In the drone's hub, two battery packs feed eight motor drives at 66.6 V. We need the conductor that joins them: one for plus, one for minus, preferably the same part. 100 a year.

Hover takes 500 A, half from each pack, and 62 A leaves to each drive. Peaks of 1,140 A last seconds. All connections lie 90 mm from the hub's axis. Drives leave at 22.5° and every 45° on; packs enter at 90° and 270°. Each M6 terminal sits 14 mm to the left of its ray on the plus side, and 14 mm to the right on the minus side, seen from above. M5 insulators stand at 45°, 135°, 225° and 315°. Stay within a 215 mm circle, because pillars stand outside it. Spray may get in, and fitters' tools will come close.

A closed ring lets each pack's current split both ways, so 250 A becomes 125 A on each side. It is copper sheet, 24 mm wide and 1.9 mm thick, 204 mm outside.

The narrowest place is at a terminal, where an 8.7 mm hole takes a pressed-in M6 nut: (24 - 8.7) x 1.9 = 29 mm², or 4.3 A/mm² in hover. At peak it is 9.8 A/mm², for seconds only.

The ten terminal holes are all offset to the same side of their rays. Turning the ring over moves them to the other side, so one part serves both poles. Four 5.5 mm holes fit the insulators.

The outline is flat and has no bends, so it is laser-cut and deburred. Tin keeps the contacts clean, and epoxy powder insulates everything but the terminals.

CAD program (CadQuery, mm):

```python
"""Bus ring."""

import math
import cadquery as cq

ARM_ANGLES = [22.5 + 45 * k for k in range(8)]
CLEAR = {3: 3.4, 4: 4.5, 5: 5.5, 6: 6.6, 8: 9}
BUS_D = 204
BUS_W = 24
BUS_T = 1.9
LEAD_Y = 14
BUS_R = (BUS_D - BUS_W) / 2
BUS_TERMINALS, TERMINAL_X, CLINCH_HOLE = ARM_ANGLES + [90, 270], math.sqrt(BUS_R**2 - LEAD_Y**2), 8.7


def polar(r, angle, w=0):
    """The point r along a ray at that angle, and w to its left."""
    c, s = math.cos(math.radians(angle)), math.sin(math.radians(angle))
    return (r * c - w * s, r * s + w * c)


def square_on(circle):
    return [polar(circle / 2, 45 + 90 * k) for k in range(4)]


RING_HOLES = {pole: [polar(TERMINAL_X, a, pole * LEAD_Y) for a in BUS_TERMINALS] for pole in (-1, 1)}
INSULATORS = square_on(2 * BUS_R)

# the plus ring; turned over, it is the minus ring. It is insulated with epoxy powder but for its terminals
ring = (
    cq.Workplane("XY")
    .circle(BUS_D / 2)
    .circle(BUS_D / 2 - BUS_W)
    .pushPoints(RING_HOLES[1])
    .circle(CLINCH_HOLE / 2)
    .pushPoints(INSULATORS)
    .circle(CLEAR[5] / 2)
    .extrude(BUS_T)
)

result = ring
```
